The figure's neck must come off its turning shaft as a unit, and this is the piece at the bottom of the neck.

Datum is the shaft's axis at the top of its flange. The flange is 80 mm square and 7.9 thick, with four M8 threads at (±30, ±30). A spigot 19.8 mm in diameter stands 6 mm above it. On your piece stands the neck's steel tube, 31.75 mm square, centred on the axis and leaning 15 degrees forward; it covers 33 x 32 mm. All this turns inside a round opening of 146 mm.

A child hanging on the neck bends the joint with 57 N m. At mid-stroke the neck drive can twist it with about 64 before it cuts out. Sixty a year.

I copy the flange's outline: 80 mm square with 12 mm corners. Its corners reach 52 mm from the axis and turn freely in the 73 mm radius.

The centre hole is 20 mm, so the spigot locates the neck. The four 9 mm holes only clamp it and needn't be accurate. 

In 7.94 mm S235 plate, 57 N m over 60 mm pulls 950 N on one pair of screws, about 14 mm from the tube. That is 13 N m on 840 mm³, or 16 MPa. The thickness is there for flatness beside the weld more than for strength. The piece is laser-cut, and its screw holes are drilled.

CAD program (CadQuery, mm):

```python
"""Neck foot."""

import cadquery as cq

T8 = 7.94
CLEAR = {3: 3.4, 4: 4.5, 5: 5.5, 6: 6.6, 8: 9, 10: 11, 12: 13}  # clearance holes
JOINT_FLANGE = 80
JOINT_BOLTS = 60
JOINT_PILOT = 20

thickness = T8

result = (
    cq.Workplane("XY")
    .box(JOINT_FLANGE, JOINT_FLANGE, thickness, centered=(True, True, False))
    .edges("|Z")
    .fillet(12)
    .faces(">Z")
    .workplane(origin=(0, 0, thickness))
    .hole(JOINT_PILOT)
    .faces(">Z")
    .workplane(origin=(0, 0, thickness))
    .rarray(JOINT_BOLTS, JOINT_BOLTS, 2, 2)
    .hole(CLEAR[8])
)
```
